The pilot of a toy robot stands in an open cockpit. Please design the guard in front of him: it swings up through 100 degrees by hand, stays shut or raised, and lets him be seen.

Datum is the hinge axis, at the robot's middle.
- The brow has two notches, each from 12 to 17.75 mm off the middle. Their outer walls have 2.65 mm sockets on the axis.
- Beside each socket are two recesses, 0.5 mm deep, each with room for something 1.5 mm wide that reaches 2.8 mm straight out from the axis. One points 27 degrees above straight ahead and serves the shut guard; the other lies 98 degrees further up and round, and serves the guard at 98 degrees. The notch's back stops it at 100.
- The cockpit reaches 52 mm below the axis. The pilot is 31 mm wide and reaches 29 mm forward; his boots reach 33 mm, from 47 mm down.

It has to go in without tools or loose pins and survive being pulled about by a child. We need 100,000 a year.

Thin bars that must spring during assembly and then survive rough hands call for glass-filled nylon, PA6-GF30, injection-moulded in one piece.

Two 3.6 mm uprights run over the pilot's head and down in front of him, tied by cross bars and a pierced plate. Each has a 2.5 mm stub, 1.6 mm long, that turns in its socket. To go in, an upright bends inward by 1.5 mm. Over the 43 mm to the first cross bar that strains it by 3 x 1.8 x 1.5/43² = 0.4%, which this nylon takes.

A ridge 0.5 mm high beside each stub drops into the recesses. In between it rides on the wall and bends the upright by about 0.4 mm, so the guard clicks at both ends and is unstrained at rest.

The mould opens in a direction 27 degrees above straight ahead, and its parting follows the bars and runs through the stubs. The plate's holes point the same way.

CAD program (CadQuery, mm):

```python
"""Cage, drawn shut. x runs to the robot's left from its middle, -y is forward and z is up; the hinge axis lies at y = -5.4, z = 163.3."""

import math
import cadquery as cq

X = cq.Vector(1, 0, 0)
DRAFT = math.tan(math.radians(1))
BOSS_DRAFT = 0.6  # degrees
CAGE_AXIS = (-5.4, 163.3)
CAGE_BAR = 3.6
CAGE_HUB = 2.1
CAGE_TILT = 27
HUB_X, STUB_D, STUB_L = (13.78, 17.65), 2.5, 1.6  # the uprights spring inward as their stubs snap into the brow, where they turn freely
DETENT_H = 0.5
DETENT_W = 1.5
DETENT_L = 2.7
CAGE_PATH = [(15.6, *CAGE_AXIS), (15.6, -13, 166.6), (15.8, -32, 158.6), (15.8, -37, 150.5), (15.6, -37.3, 141.5), (13.8, -37.3, 129), (12.2, -35.6, 114.7)]
CAGE_LOOP = [(14, -37.3, 130.2), (21.2, -35.6, 130.2), (20.7, -34.7, 121.6), (12.7, -36.2, 118.2)]
CAGE_CROSS, CAGE_PLATE, CAGE_HOLE_PITCH = 145.7, (117.4, 129), 4.9


def on_x(point, x=0):
    return cq.Vector(x, *point)


def rod(a, b, d):
    """A cylinder from a to b."""
    return cq.Solid.makeCylinder(d / 2, (b - a).Length, a, b - a)


def ball(centre, d):
    return cq.Solid.makeSphere(d / 2, cq.Vector(*centre), cq.Vector(1, 2, 0.5), -90, 90, 360)


def bent_bar(points, radius, d):
    """A round bar along the points, its bends rounded to the radius."""
    points = [cq.Vector(*p) for p in points]
    path = cq.Wire.makePolygon(points).fillet(radius)
    start = cq.Plane(points[0], None, points[1] - points[0])
    return cq.Workplane(start).circle(d / 2).sweep(path, transition="transformed")


def cage_point(z):
    """The middle of the left upright at height z."""
    a, b = next((cq.Vector(*a), cq.Vector(*b)) for a, b in zip(CAGE_PATH[2:], CAGE_PATH[3:]) if b[2] <= z)
    return a + (b - a) * ((z - a.z) / (b.z - a.z))


def across(p, d):
    return rod(cq.Vector(-p.x, p.y, p.z), p, d)


tilt = math.radians(CAGE_TILT)
pull = cq.Vector(0, -math.cos(tilt), math.sin(tilt))
low, high = (cage_point(z) for z in CAGE_PLATE)
axis = on_x(CAGE_AXIS)

# runs the hub's underside into the bend
root = axis - pull.cross(X) * CAGE_HUB
web = [axis, root, root + pull * 11 - pull.cross(X) * 0.25, on_x(CAGE_PATH[1][1:])]
web = [p + X * (HUB_X[0] - (p - axis).dot(pull) * DRAFT) for p in web]
web = cq.Solid.extrudeLinear(cq.Wire.makePolygon(web, close=True), [], X * (HUB_X[1] - HUB_X[0]))

cross = cage_point(CAGE_CROSS)
sleeve = (
    cq.Workplane(cq.Plane(cross, None, cage_point(CAGE_CROSS + 1) - cross))
    .workplane(offset=-4.3)
    .circle(2.2)
    .extrude(8.6)
    .edges("%CIRCLE")
    .chamfer(0.7)
)

stub = (
    cq.Workplane("XY", origin=(HUB_X[1], *CAGE_AXIS))
    .polyline([(-0.5, 0), (STUB_L, 0), (STUB_L, STUB_D / 2 - 0.4), (STUB_L - 0.3, STUB_D / 2), (-0.5, STUB_D / 2)])
    .close()
    .revolve(360, (0, 0, 0), (1, 0, 0))
)

flank = [(HUB_X[1] - 1, -DETENT_W / 2), (HUB_X[1], -DETENT_W / 2), (HUB_X[1] + DETENT_H, DETENT_H - DETENT_W / 2)]
detent = (
    cq.Workplane(cq.Plane(axis, X, pull))
    .polyline(flank + [(x, -z) for x, z in reversed(flank)])
    .close()
    .extrude(DETENT_L, taper=BOSS_DRAFT)
)

upright = (
    bent_bar(CAGE_PATH, 4, CAGE_BAR)
    .union(rod(*[on_x(CAGE_AXIS, v) for v in HUB_X], 2 * CAGE_HUB))
    .union(web)
    .union(sleeve)
    .union(ball(CAGE_PATH[-1], CAGE_BAR + 0.2))
    .union(bent_bar(CAGE_LOOP, 1.7, 2.7))
    .union(stub)
    .union(detent)
)

plate = cq.Plane(low - X * low.x, X, X.cross(high - low).normalized())
rise = math.hypot(high.y - low.y, high.z - low.z)
corners = [(low.x, 0), (high.x, rise), (-high.x, rise), (-low.x, 0)]
panel = cq.Workplane(plate).workplane(offset=-0.6).polyline(corners).close().extrude(1.2)
outline = cq.Workplane(plate).polyline(corners).close().val()
rim = cq.Solid.extrudeLinear(outline.offset2D(-0.5)[0], outline.offset2D(-2.5), pull)

cage = (
    upright.union(upright.mirror("YZ"))
    .union(across(cross, 3.4))
    .union(across(high, 3))
    .union(across(low, 2.4))
    .union(panel)
    .union(rim)
)

spots = [(k * CAGE_HOLE_PITCH, 6.4) for k in (-1.5, -0.5, 0.5, 1.5)] + [(k * CAGE_HOLE_PITCH, 4) for k in (-1, 0, 1)]
for p in map(plate.toWorldCoords, spots):
    cage = cage.cut(rod(p - pull * 1.6, p + pull * 1.6, 1.4))

result = cage
```
